- Job: stiffen the joint between a manipulator's upright column and the bolting flange on its top.
- Column: round tube, 140 mm outside, vertical.
- Flange: 210 mm across, 18 mm thick, welded to the column's top with a fillet all round the outside. The rib sits in the corner under it.
- Eight M12 bolts on a 176 mm circle, heads (18 mm) under the flange. Ribs stand midway between neighbouring bolts, at four places.
- Load: up to 7.4 kN pull per bolt, reversing as the arm swings round.
- Indoors.
- 160 a year.

The bolts pull 18 mm outside the column's wall, and the rib has to carry that into the tube. If one rib took both neighbouring bolts, 14.8 kN × 18 mm = 266 N m would act on its root. A plate 8 mm thick and 72 mm deep would have 6,900 mm³ there and see 39 MPa, but it couldn't sit home: its square inner corner would meet the fillet between column and flange. So that corner is cut off 8 × 8 mm. The 64 mm left at the root have 5,460 mm³ and see 49 MPa, which S235 still bears.

The top edge ends 28 mm from the column's wall, on a 35 mm overhang. That leaves 7 mm, so a fillet of 4 to 5 mm can run round the end without reaching the flange's rim. An edge out to 33 mm would leave only 2 mm. With the corner cut off, the edge is 20 mm long. The outer edge slopes from 8 mm deep at the top to 12 mm wide at the foot. Those blunt ends don't burn away in welding as a sharp point would. It is a flat laser-cut blank that needs no further work before welding. At 8 mm thick it stays about 20 mm clear of the bolt heads on either side.

The model, in build123d:

```python
"""Column rib."""

from build123d import *

RIB_T = 8


def outline(*corners):
    """A flat outline through corners (x, y) or (x, y, radius)."""
    with BuildSketch(mode=Mode.PRIVATE) as sketch:
        points = [c[:2] for c in corners]
        area = sum(a[0] * b[1] - a[1] * b[0] for a, b in zip(points, points[1:] + points[:1]))
        Polygon(*(points if area > 0 else points[::-1]), align=None)
        for corner in corners:
            if len(corner) > 2:
                fillet(sketch.vertices().sort_by_distance(corner[:2])[0], corner[2])
    return sketch.sketch


with BuildPart() as p:
    # The inner corner is cut off to clear the fillet between column and flange
    extrude(outline((0, -8), (8, 0), (28, 0), (28, -8), (12, -72, 5), (0, -72)), RIB_T)

result = p.part
```
